Body-side half of a robot's hollow, rigid gesturing arm. Datum: centre of the shoulder shaft's flange; x outward, z toward the hand.

- Flange: 40 mm across. Two 5 mm pins, at z = 12.5 and −12.5, stand out 7 mm. A central post is 14 mm thick, 16 mm from x = 2.6.
- The hub turns in a 44 mm body opening.
- Styled arm: 272 mm to the tip; half depth 46 at the shoulder, 30 at z = 140, 32 at 202; half thickness 28, 19, 21.5. A line marks the elbow at 140.
- The outer half is cemented on along an arc of 1,200 mm radius, at x = 44 for z = 0 and 61 for z = 200. Its 6 mm bosses end at x = 65, 69, 68 for z = 55, 170, 235 and take 2.9 mm screws from the body side.
- 100 N sideways at z = 240; 5 N m drive torque.
- One shape for both arms; 400 a year.

Hub, screw wells and a thin shell in one piece, 400 times a year and usable on both sides, justify an injection mould. ABS takes the cement. The walls are 2.5 mm, and hub and wells have draft.

The side push gives 24 N m at the shoulder. The post holds both halves about 67 mm apart, so each hole takes 360 N. On 14 × 2.5 mm that is 10 MPa. The drive torque goes through the two pins: 5/0.025 = 200 N each, in bosses that cover their full 7 mm.

The hub is 40 mm across at the flange, widens slightly with its draft, and keeps about 1.7 mm from the body's opening. It meets the wall in a 1.5 mm fillet, 4 mm on the hollow side, which keeps the wall even round the corner.

Three wells, 6.5 mm wide, take the screws from the hidden side. Each ends in a recess that locates the other half's boss. The elbow line is a groove 0.9 mm deep. It leaves 1.6 mm of wall, where the closed tube sees about 5 MPa.

The part in CadQuery (millimetres):

```python
"""Arm inner shell. x is measured from the robot's centre plane: the brief's datum, on the flange's face, lies at x = 155."""

import math
import cadquery as cq

ARM_WALL = 2.5
ELBOW, ELBOW_GROOVE = 140, 0.9
ARM_BOW_X, ARM_BOW_Z, ARM_BOW_R = 216, 200, 1200  # the arm's middle is an arc, and its two shells meet on it
ARM_ROWS = [(-48.5, 2.5, 4, 2.2), (-48, 6, 10, 2.4), (-46, 12, 21, 2.5), (-39, 19, 33, 2.6), (-24, 25, 43, 2.6), (0, 28, 46, 2.6), (40, 26, 43, 2.5), (85, 21, 36, 2.4), (115, 19, 32, 2.3),
            (ELBOW, 19, 30, 2.3), (170, 20.5, 31, 2.3), (202, 21.5, 32, 2.3), (235, 19.5, 29, 2.2), (256, 15.5, 22, 2.1), (267, 10, 13, 2), (271, 5, 6, 2), (272, 2.4, 2.8, 2)]
CLEAR = {3: 3.4, 4: 4.5, 5: 5.5, 6: 6.6, 8: 8.2, 10: 10.5}
SHAFT_FLANGE = (150, 155)
SHAFT_FLANGE_D = 40
DOWEL_R = 12.5
DOWEL_D = 5
DOWEL_END = 162
ARM_POST_END = 14
ARM_HUB_FILLET = 1.5  # where the hub meets the inner shell's wall; one wall more on the hollow side
ARM_JOINT = 0.1  # the two shells are cemented all round, so that they bear a side push as one tube
ARM_BOSSES, BOSS_D, WELL_D, RIB = {55: 220, 170: 224, 235: 223}, 6, 6.5, 1.5  # each boss: its station and its tip
SIDES = (1, -1)
sin, cos, tan = (lambda degrees, f=f: f(math.radians(degrees)) for f in (math.sin, math.cos, math.tan))


def oval_radius(angle, fullness):
    """Radius of the unit superellipse."""
    return (abs(cos(angle)) ** fullness + abs(sin(angle)) ** fullness) ** (-1 / fullness)


def solve(value, wanted, low, high):
    """Where a function that rises from low to high has the wanted value."""
    for _ in range(40):
        low, high = ((low + high) / 2, high) if value((low + high) / 2) < wanted else (low, (low + high) / 2)
    return low


class Skin:
    """A smooth outer surface through rows (station along z, half size in x, half size in y, fullness); middle gives its x along z.
    It is lofted through sections a step apart."""

    def __init__(self, rows, step, middle):
        self.rows, self.middle = rows, middle
        steps = [math.hypot(b[0] - a[0], b[1] - a[1], b[2] - a[2]) for a, b in zip(rows, rows[1:])]
        rates = [[(v - u) / h for u, v in zip(a, b)] for a, b, h in zip(rows, rows[1:], steps)]
        self.slopes = [rates[0], *([2 * p * q / (p + q) if p * q > 0 else 0 for p, q in zip(a, b)] for a, b in zip(rates, rates[1:])), rates[-1]]
        self.runs = [sum(steps[:k]) for k in range(len(steps) + 1)]
        self.count = round(self.runs[-1] / step)

    def row(self, run):
        k = min(max(sum(r <= run for r in self.runs) - 1, 0), len(self.runs) - 2)
        h = self.runs[k + 1] - self.runs[k]
        t = (run - self.runs[k]) / h
        return [(1 + 2 * t) * (1 - t) ** 2 * a + t * (1 - t) ** 2 * h * p + t * t * (3 - 2 * t) * b + t * t * (t - 1) * h * q
                for a, b, p, q in zip(self.rows[k], self.rows[k + 1], self.slopes[k], self.slopes[k + 1])]

    def point(self, run, angle):
        z, a, b, fullness = self.row(run)
        r = oval_radius(angle, fullness)
        return cq.Vector(self.middle(z) + a * r * cos(angle), b * r * sin(angle), z)

    def normal(self, run, angle):
        return (self.point(run, angle + 0.1) - self.point(run, angle - 0.1)).cross(self.point(run + 0.1, angle) - self.point(run - 0.1, angle)).normalized()

    def run_at(self, station):
        return solve(lambda r: self.row(r)[0], station, 0, self.runs[-1])

    def section(self, run, inset, flat=True):
        points = [self.point(run, a) - self.normal(run, a) * inset for a in range(0, 360, 15)]
        if flat:
            level = sum(p.z for p in points) / len(points)
            points = [cq.Vector(p.x, p.y, level) for p in points]
        curve = cq.Edge.makeSpline(points, periodic=True, parameters=list(range(len(points) + 1)))
        return cq.Wire.assembleEdges([curve])

    def solid(self, inset=0):
        """All that lies deeper than inset under the surface."""
        parts = [k / self.count for k in range(self.count + 1)]
        return cq.Solid.makeLoft([self.section(self.runs[-1] * part, inset, part in (0, 1)) for part in parts])


ARM = Skin(ARM_ROWS, step=7, middle=lambda z: ARM_BOW_X - ARM_BOW_R + math.sqrt(ARM_BOW_R ** 2 - (z - ARM_BOW_Z) ** 2))
DOWELS = [(0, side * DOWEL_R) for side in SIDES]


def peg(y, z, tip, root, d, draft=1):
    """A cone along x, d across at its tip."""
    way, length = (1 if root > tip else -1), abs(root - tip)
    plane = cq.Plane(origin=(tip, y, z), xDir=(0, way, 0), normal=(way, 0, 0))
    solid = cq.Solid.makeCone(d / 2, d / 2 + length * tan(draft), length) if draft else cq.Solid.makeCylinder(d / 2, length)
    return solid.moved(plane.location)


def group(solids):
    return cq.Workplane("XY").newObject(list(solids))


def arm_form(inset=0):
    """The arm, solid, with the hub on its inner side."""
    hub = (
        cq.Workplane(obj=peg(0, 0, SHAFT_FLANGE[1] + inset, ARM.middle(0) - 10, SHAFT_FLANGE_D - 2 * inset, 1.5))
        .faces("<X").edges().fillet(ARM_WALL + 1 - inset)
    )
    form = (
        cq.Workplane(obj=ARM.solid(inset))
        .union(hub)
        .faces("%CONE").edges(">X").fillet(ARM_HUB_FILLET + inset)
    )
    if not inset:
        waist = cq.Solid.makeLoft([ARM.section(ARM.run_at(ELBOW + k), ELBOW_GROOVE - abs(k)) for k in (-2, 0, 2)], True)
        form = form.cut(cq.Workplane("XY", origin=(ARM_BOW_X, 0, ELBOW)).box(100, 100, 3).cut(cq.Workplane(obj=waist)))
    return form


ARM_ROOM = (130, 265), (-75, 75), (-75, 300)


def arm_beyond():
    """The room beyond the shell's parting face."""
    radius = ARM_BOW_R - ARM_JOINT / 2
    low, high = ARM_ROOM[2]

    def bow(z):
        return ARM_BOW_X - ARM_BOW_R + math.sqrt(radius ** 2 - (z - ARM_BOW_Z) ** 2), z

    return (
        cq.Workplane("XZ")
        .moveTo(ARM_ROOM[0][1], low)
        .lineTo(*bow(low))
        .threePointArc(bow((low + high) / 2), bow(high))
        .lineTo(ARM_ROOM[0][1], high)
        .close()
        .extrude(ARM_ROOM[1][1], both=True)
    )


def arm_hollow():
    """All that lies inside the shell and beyond its parting face."""
    face, hub = SHAFT_FLANGE[1], DOWEL_END
    return (
        arm_beyond()
        .union(arm_form(ARM_WALL))
        .cut(group(peg(0, z, tip + RIB, face, WELL_D + 2 * RIB, 0.75) for z, tip in ARM_BOSSES.items()))
        .cut(group(peg(*dowel, hub, face, DOWEL_D + 2 * RIB) for dowel in DOWELS))
        .union(group(cone for z, tip in ARM_BOSSES.items() for cone in (peg(0, z, tip, tip + 3, BOSS_D + 0.2), peg(0, z, tip - ARM_WALL, tip + 1, CLEAR[3], 0))))
        .union(group([peg(0, 0, face, hub + 1, ARM_POST_END + 0.2, 0.5), *(peg(*dowel, face, hub + 1, DOWEL_D + 0.2, 0) for dowel in DOWELS)]))
    )


def screw_wells():
    return group(peg(0, z, tip - ARM_WALL, ARM_ROOM[0][0] + 5, WELL_D, 0.75) for z, tip in ARM_BOSSES.items())


def make_arm_inner_shell():
    return arm_form().cut(arm_hollow()).cut(screw_wells())


result = make_arm_inner_shell()
```
